- One of a pair of lengthwise beams in the welded deck of a serving robot. They carry a dish bin and stiffen the deck behind the column.
- Datum: rear end of the beam.
- Ends: butt against two cross tubes, 20 wide and 30 high, whose facing sides are 206 mm apart.
- Below: a 2 mm steel deck, welded on.
- Above: the bin's floor, level with the tops of the cross tubes. Its M4 screws come down 28 and 178 mm from the datum.
- Worst load: 70 N m of bending at the front end, from loaded trays and a push on the robot's screen, plus half of the bin's 150 N.
- Spilled water may reach it; the whole deck is coated after welding.
- Needed: 3,000 a year.

The bin's floor has to lie level with the cross tubes, so the beam is 30 mm high. The same 20 x 30 x 2 mm tube as its neighbours then suits, and welds to them wall to wall. S235 welds easily and is strong enough: 70 N m on about 1,340 mm³ is 52 MPa.

It is sawn square to 206 mm and drilled in a jig. A 2 mm wall is too thin for a useful M4 thread, so two 6 mm holes in the top take rivet nuts, 28 and 178 mm from the rear end. The front hole lies where bending is still high, but even there the stress is only about 56 MPa.

CAD program (CadQuery, mm):

```python
"""Runner, drawn standing on its rear end: z runs forward along the beam, and its top faces +y."""

import cadquery as cq

SIDES = (1, -1)  # left, right
RIVET_NUT = (6, 11)  # M4: hole and length
POST_Y = (-70, 156)
BIN_SCREWS = [(s * 40, y) for y in (-32, 118) for s in SIDES]
BEAM = (20, 30)
TUBE_WALL = 2
TUBE_R = 3

RUNNER_L = POST_Y[1] - POST_Y[0] - BEAM[0]
RUNNER_BORES = [(POST_Y[1] - BEAM[0] / 2 - y, 0) for x, y in BIN_SCREWS if x > 0]
size = BEAM
length = RUNNER_L
bores = RUNNER_BORES
wall = TUBE_WALL

inside = (
    cq.Workplane("XY")
    .rect(size[0] - 2 * wall, size[1] - 2 * wall)
    .extrude(length)
    .edges("|Z")
    .fillet(TUBE_R - wall)
)

piece = (
    cq.Workplane("XY")
    .rect(*size)
    .extrude(length)
    .edges("|Z")
    .fillet(TUBE_R)
    .cut(inside)
    .copyWorkplane(cq.Workplane("ZX", origin=(0, size[1] / 2, 0)))
    .pushPoints(bores)
    .hole(RIVET_NUT[0], wall + 1)
)

result = piece
```
